A robot backs onto a dock and charges through two metal contacts, which this part holds clear of the steel chassis. Datum: chassis rear face, midway between the contacts; x sideways, z up, outward positive.

- Contacts centred at z ±17.5 mm, 29.2 V, 4 A.
- Each is a bent strip 60 × 14 mm whose feet rest 3 mm out from the chassis; the inner side of its face lies 30.2 mm out, with 58.4 mm between its legs.
- The dock's sprung electrodes press on the faces; these must not cave in.
- M4 contact screws at x ±40, nuts behind.
- A 6.3 × 0.8 mm tab on each contact passes backward at x −48.2.
- Chassis opening 106 × 50 mm; M3 threads round it at x ±62, z ±22.
- Indoor, knocks from careless docking. 2,000 a year.

Insulation, support and location all come from one moulded plate in PA6 with 30% glass, which stays stiff under the contact screws.

The plate is 3 mm thick and 140 × 68 mm, so it overlaps the chassis opening all round and reaches the four M3 threads. The contact screws and their nuts then sit inside the opening, away from the steel.

Behind each contact face stands a hollow tower, 56.5 × 15 mm at its foot. It ends 30 mm out, 0.2 mm short of the brass: the contact goes on without force, and an electrode's push closes the gap and runs into the plate. The towers have 2.5 mm walls, are open at the back and taper by 1 degree.

Slots of 3 × 8 mm let the tabs through with room for bending tolerance. Everything lies along one draw, so the mould needs no side cores.

CAD program (FreeCAD, mm):

```python
"""Insulator. Its origin is the brief's datum, but here z points outward and y down."""

import math

import FreeCAD as App
import Part
from FreeCAD import Vector

DRAFT = 1
CONTACT_Z, CONTACT_W, CONTACT_L, CONTACT_OUT, INSULATOR_T = (113, 148), 14, 60, 28, 3
CONTACT_T, CONTACT_FOOT, CONTACT_TAB = 0.8, 17, 6.3  # IEC 61210 tab 6.3 x 0.8
CLEAR = {3: 3.4, 4: 4.5, 5: 5.5, 6: 6.6, 8: 9}
CONTACT_TAB_X = -(CONTACT_L / 2 + CONTACT_FOOT + 1.5 * CONTACT_T)
UP = Vector(0, 0, 1)


def grid(place, dx, dy, z=0):
    """Two or four places round the middle of place, dx and dy apart."""
    return [place + Vector(x, y, z) for x in sorted({-dx / 2, dx / 2}) for y in sorted({-dy / 2, dy / 2})]


contact_at = [Vector(0, sum(CONTACT_Z) / 2 - z, INSULATOR_T) for z in CONTACT_Z]
insulator_screws = grid(Vector(0, 0, 0), 124, 44, INSULATOR_T)
contact_screws = [s for p in contact_at for s in grid(p, CONTACT_L + 20, 0, CONTACT_T)]


def rounded_rectangle(middle, length, width, radius):
    """A level wire round middle, with rounded corners."""
    x, y = length / 2 - radius, width / 2 - radius
    corners = [(x, y), (-x, y), (-x, -y), (x, -y)]
    arcs = [
        Part.makeCircle(radius, middle + Vector(cx, cy, 0), UP, 90 * i, 90 * (i + 1))
        for i, (cx, cy) in enumerate(corners)
    ]
    edges = []
    for arc, following in zip(arcs, arcs[1:] + arcs[:1]):
        start = arc.valueAt(arc.LastParameter)
        end = following.valueAt(following.FirstParameter)
        edges += [arc, Part.makeLine(start, end)]
    return Part.Wire(edges)


def holes(spots, d, depth=12):
    """Holes along the shanks of screws that stand at spots."""
    return [Part.makeCylinder(d / 2, depth + 0.5, p + Vector(0, 0, 0.5), -UP) for p in spots]


def contact_backs(wall):
    """The two towers that stand behind the contacts' faces."""
    length, width, radius = CONTACT_L - 3.5 - 2 * wall, CONTACT_W + 1 - 2 * wall, 3.5 - wall
    height = INSULATOR_T + CONTACT_OUT - CONTACT_T - 0.2 - wall
    inset = height * math.tan(math.radians(DRAFT))
    towers = []
    for p in grid(Vector(0, 0, 0), 0, CONTACT_Z[1] - CONTACT_Z[0]):
        foot = rounded_rectangle(p, length, width, radius)
        top = rounded_rectangle(p + UP * height, length - 2 * inset, width - 2 * inset, radius - inset)
        towers.append(Part.makeLoft([foot, top], True, True))
    return towers


plate = Part.Face(rounded_rectangle(Vector(0, 0, 0), 140, 68, 5)).extrude(UP * INSULATOR_T)
body = plate.multiFuse(contact_backs(0)).removeSplitter()

slots = [
    Part.Face(rounded_rectangle(p + Vector(CONTACT_TAB_X, 0, 0), 3, CONTACT_TAB + 1.7, 0.5)).extrude(UP * -INSULATOR_T)
    for p in contact_at
]
cuts = contact_backs(2.5) + slots
cuts += holes(insulator_screws, CLEAR[3])
cuts += holes(contact_screws, CLEAR[4])

result = body.cut(cuts).removeSplitter()
Part.show(result)
```
